Background: a drone motor's rotating bell and propeller turn on a short shaft in two ball bearings. All heights are from the bell's top face.

- Bell: 8.00 mm bore through a hub 6 mm thick. The shaft must stay fixed in it.
- Propeller yoke: sits on the bell, 12 mm bore, 5 mm thick, and must be centred.
- Bearings: 8 x 16 x 5 mm, at 8.5 to 13.5 mm and 20 to 25 mm below.
- The lower bearing goes on last, from below. A space 13 mm across and 4 mm deep is free under it.
- Thrust of 50 N pulls the bell upward and must end on the lower bearing's inner ring. Drive torque goes from bell to yoke through their own screws.
- 4,900 rpm, damp outdoor air.
- 300 a year.

Thrust sets the layout: a head above the bell and a screw under the lower bearing, with the shaft in tension between them. At 50 N the weakest section, 8 mm with an M4 thread inside, carries only 50 / 38 = 1.3 MPa.

The shaft is turned from stainless 303, which cuts freely and stands damp air. Journal, press seat and pilot come from one chucking, so they run true to each other.

- **Head.** 11.96 mm across and 2 mm high. Its underside holds the bell down, and its rim centres the yoke within 0.04 mm.
- **Press seat.** 8.04 mm over the hub's 6 mm. Below it the shaft tapers to 8.00 mm within 1 mm, so the bearings go on without passing an oversize length.
- **Lower end.** Flush with the lower bearing, with an M4 thread 11 mm deep for a screw and washer that bear on the inner ring.

CAD program (FreeCAD, mm):

```python
"""Motor shaft, head up. The bell's top face lies at z = 26."""

import FreeCAD as App
import Part
from FreeCAD import Vector

PITCH = {2.5: 0.45, 3: 0.5, 4: 0.7, 5: 0.8}
LEAD_IN = 0.4
SHAFT_PRESS = 0.04
BEARING_BORE = 8
LOWER_BEARING_Z = 1
BELL_FLOOR = 20
BELL_TOP = 26
SHAFT_HEAD_D, SHAFT_HEAD_H, SHAFT_THREAD = 12, 2, 11
Z = Vector(0, 0, 1)


def bore(shape, d, depth, at, along):
    return shape.cut(Part.makeCylinder(d / 2, depth, at, along))


def tapped(shape, m, depth, at, along):
    """A blind thread, and the tap drill's hole three pitches beyond it."""
    shape = bore(shape, m, depth, at, along)
    return bore(shape, m - PITCH[m], depth + 3 * PITCH[m], at, along)


def turned(points):
    """Revolves a list of (radius, height) about z."""
    half = [Vector(r, 0, z) for r, z in points]
    face = Part.Face(Part.makePolygon(half + [half[0]]))
    return face.revolve(Vector(0, 0, 0), Z, 360)


JOURNAL_R, PRESS_R, PILOT_R, SHAFT_TOP = BEARING_BORE / 2, (BEARING_BORE + SHAFT_PRESS) / 2, SHAFT_HEAD_D / 2 - 0.02, BELL_TOP + SHAFT_HEAD_H
SHAFT_PROFILE = [(0, LOWER_BEARING_Z), (JOURNAL_R - LEAD_IN, LOWER_BEARING_Z), (JOURNAL_R, LOWER_BEARING_Z + LEAD_IN), (JOURNAL_R, BELL_FLOOR - 1), (PRESS_R, BELL_FLOOR), (PRESS_R, BELL_TOP),
                 (PILOT_R, BELL_TOP), (PILOT_R, SHAFT_TOP - LEAD_IN), (PILOT_R - LEAD_IN, SHAFT_TOP), (0, SHAFT_TOP)]

shaft = turned(SHAFT_PROFILE)
shaft = tapped(shaft, 4, SHAFT_THREAD, Vector(0, 0, LOWER_BEARING_Z), Z)

result = shaft
Part.show(result)
```
